Under the floating shell of a robotic mower stand four rubber posts, and this part holds the foot of one of them down on the chassis deck. The foot is of 70 Shore rubber, 24 mm across and 4 mm thick, and the stalk above it is 16 mm across and leans up to 7 mm at a height of 35 mm; the deck offers two screw bosses, 19 mm to each side of the post's axis. If someone lifts the 14.7 kg machine by its shell, each post pulls up with 36 N, and leaning adds 10 N sideways at the top; rain gets in here, and 16,000 are wanted a year.

It has to grip soft rubber evenly all round and leave the stalk free to lean. A moulded ABS ring with two ears does both in one piece.

The pocket is 24.8 mm across but only 3.6 mm deep, so it squeezes the foot by 0.4 mm when the ears lie on the deck. The opening starts at 16.6 mm and widens to 17.8 mm at the top, so the stalk doesn't bend over a sharp edge. The lip over the foot is 2.4 mm thick, and the wall round it about 2 mm.

The ears are 12 mm wide and 4 mm thick, with 4.5 mm holes 38 mm apart. The squeeze loads them most: 10% on 70 Shore rubber takes about 0.55 MPa, which on the 236 mm² under the lip makes 130 N, or a lasting 65 N on each ear. With half of the 36 N, plus about 9 N from leaning, one ear carries up to 92 N, 4.5 mm from its root: 410 N mm. On a section of 12 × 2.5 mm that would be about 33 MPa. ABS stands about 40 MPa for a short time, but the squeeze alone would keep 23 MPa on it, and under that it creeps and may crack. At 4 mm thick the ears see 13 MPa, 9 MPa of it lasting, and a 13 mm screw reaches 9 mm into its boss. The part is open from below and tapers upward, so a plain two-part mould makes it.

CAD program (build123d, mm):

```python
"""Post cap."""

import math
from build123d import *

CLEAR = 4.5
POST_D = 16
POST_FOOT = 24
POST_FOOT_T = 4
POST_SCREWS = 38


def tan(degrees):
    return math.tan(math.radians(degrees))


def corners(points):
    """Each corner of a closed outline with its radius and the directions that lead in and out."""
    spots = [Vector(p[0], p[1]) for p in points]
    for k, p in enumerate(points):
        yield spots[k], p[2] if len(p) > 2 else 0, (spots[k] - spots[k - 1]).normalized(), (spots[(k + 1) % len(spots)] - spots[k]).normalized()


def outline(points, plane=Plane.XY):
    """A face from corners (x, y) or (x, y, radius)."""
    ends = []
    for spot, radius, a, b in corners(points):
        half = math.radians(a.get_angle(b)) / 2
        leg = radius * math.tan(half)
        ends.append((spot - a * leg, radius and spot + (b - a).normalized() * (radius / math.cos(half) - radius), spot + b * leg))
    edges = []
    for k, (start, middle, end) in enumerate(ends):
        if isinstance(middle, Vector):
            edges.append(Edge.make_three_point_arc(start, middle, end))
        edges.append(Edge.make_line(end, ends[(k + 1) % len(ends)][0]))
    return plane * Face(Wire(edges))


def turned(profile):
    """A profile (r, z) turned about z."""
    return Solid.revolve(outline(profile, Plane.XZ), 360, Axis.Z)


def peg(d, z0, z1, draft=0.0, at=(0, 0)):
    """A boss, or the core of a hole: d across at z0, narrowing toward z1 by the draft."""
    return Pos(*at[:2]) * turned([(0, z0), (d / 2, z0), (d / 2 - abs(z1 - z0) * tan(draft), z1), (0, z1)])


with BuildPart() as cap:
    with BuildSketch():
        SlotOverall(POST_SCREWS + 11, 12, rotation=90)
    extrude(amount=4)  # thick ears: the squeezed foot bends them all the time
    add(peg(POST_FOOT + 5, 0, POST_FOOT_T + 2, 2))
    add(turned([(0, 0), (POST_FOOT / 2 + 0.4, 0), (POST_FOOT / 2 + 0.3, POST_FOOT_T - 0.4), (POST_D / 2 + 0.3, POST_FOOT_T - 0.4), (POST_D / 2 + 0.9, POST_FOOT_T + 2), (0, POST_FOOT_T + 2)]), mode=Mode.SUBTRACT)
    with GridLocations(0, POST_SCREWS, 1, 2):
        Hole(CLEAR / 2)

result = cap.part
```
